A robot's ball-shaped head, 268 mm across with a 2.5 mm plastic shell, splits into a front and a rear half in the vertical plane through its ears, and this part joins the halves from inside, low on the left. From the ball's centre, the rear half has a 3.4 mm screw hole 40 mm behind the seam, 131 degrees round from the crown, and the front half has one 34 mm ahead of the seam and 30 mm below the centre; the flat seat of a 64 mm ear, centred 5 degrees below horizontal, must stay free, and the ball is cut off 121 mm below its centre. The rear half has to come off for service while the front stays whole; the load is only handling, and 200 are needed a year.

Thin shell edges need backing, or the seam gapes and steps. A strip behind it, bonded to the front half and lapped by the rear one, holds both edges on one sphere and still lets the rear half unscrew.

Its outer face has a radius of 131.3 mm, which leaves a 0.2 mm glue line inside the shell. That double curve, with bosses on the back, is sintered in PA12 without a tool. The strip is 2.5 mm thick, 80 mm long and laps each half by 13 mm, which ends it short of the ear above and the cut edge below.

A tab 20 mm wide runs back to the rear screw, and a lug runs forward to the cheek screw. The lug is cut away at 35 mm radius round the ear's axis, 3 mm more than the ear itself. Under each hole an 8 mm boss with a 2.3 mm pilot hole gives a self-tapping screw more depth than the strip alone.

CAD program (CadQuery, mm):

```python
"""Left cheek strip."""

import math
import cadquery as cq

WALL = 2.5
BOND = 0.2
STRIP_LAP = 13
STRIP_GAP = 0.25
STRIP_BOSS = (8, 8)
HATCH_PILOT = 2.3
HEAD_R = 134
EAR_D = 64
EAR_SEAT = 130
EAR_DROOP = 5
CHEEK_SCREW = (-34, -30)  # y and z of the screw ahead of each ear
CHEEK_STRIP = (131, 80)  # strip behind the head's seam: degrees from the crown to the middle, chord
NAPE_SCREW_Y, NAPE_TAB = 40, (20, 48)  # each has a tab for a screw of the head's back
CHEEK_LUG, CHEEK_LUG_CUT = [(-20, 0), (-40, 0), (-66, -27), (-66, -42), (-48, -42)], 35  # the lug for the cheek screw, and the radius by which it clears the ear's seat


def pin_through(plane, d, deep=8):
    return cq.Workplane(plane).workplane(offset=-deep).circle(d / 2).extrude(2 * deep)


def screw_boss(seat):
    d, deep = STRIP_BOSS
    return cq.Workplane(seat).workplane(offset=-WALL - STRIP_GAP - deep).circle(d / 2).extrude(deep - WALL / 2)


def ear_seat():
    out = cq.Vector(math.cos(math.radians(EAR_DROOP)), 0, -math.sin(math.radians(EAR_DROOP)))
    return cq.Plane(origin=out * EAR_SEAT, xDir=(0, 1, 0), normal=out)


def on_head(x, y, z):
    return cq.Plane(origin=(x, y, z), xDir=cq.Vector(x, y, z).cross(cq.Vector(0, 0, 1)), normal=(x, y, z))


def upward(tool):
    """Turn a tool from its place on the head to the strip, which is drawn with its middle on z."""
    return tool.rotate((0, 0, 0), (0, 1, 0), -CHEEK_STRIP[0])


# It lies behind the head's seam, bonded to the front half; the back half laps it and is screwed to its tab.
r = HEAD_R - WALL - BOND
chord = CHEEK_STRIP[1]
cheek_seat = on_head(math.sqrt(HEAD_R**2 - math.hypot(*CHEEK_SCREW) ** 2), *CHEEK_SCREW)
nape_seat = on_head(0, NAPE_SCREW_Y, math.sqrt(HEAD_R**2 - NAPE_SCREW_Y**2))

# the spheres' poles lie on y, clear of the strip
ball = cq.Workplane(cq.Plane(origin=(0, 0, 0), xDir=(0, 0, -1), normal=(0, -1, 0)))

result = (
    cq.Workplane("XY")
    .rect(chord, 2 * STRIP_LAP)
    .extrude(HEAD_R)
    .union(cq.Workplane("XY").center(0, NAPE_TAB[1] / 2).rect(*NAPE_TAB).extrude(HEAD_R))
    .union(cq.Workplane("XY").polyline(CHEEK_LUG).close().extrude(HEAD_R))
    .intersect(ball.sphere(r))
    .cut(ball.sphere(r - WALL))
    .cut(upward(pin_through(ear_seat(), 2 * CHEEK_LUG_CUT, EAR_D)))
    .union(upward(screw_boss(cheek_seat)))
    .union(screw_boss(nape_seat))
    .cut(upward(pin_through(cheek_seat, HATCH_PILOT, 2 * STRIP_BOSS[1])))
    .cut(pin_through(nape_seat, HATCH_PILOT, 2 * STRIP_BOSS[1]))
)
```
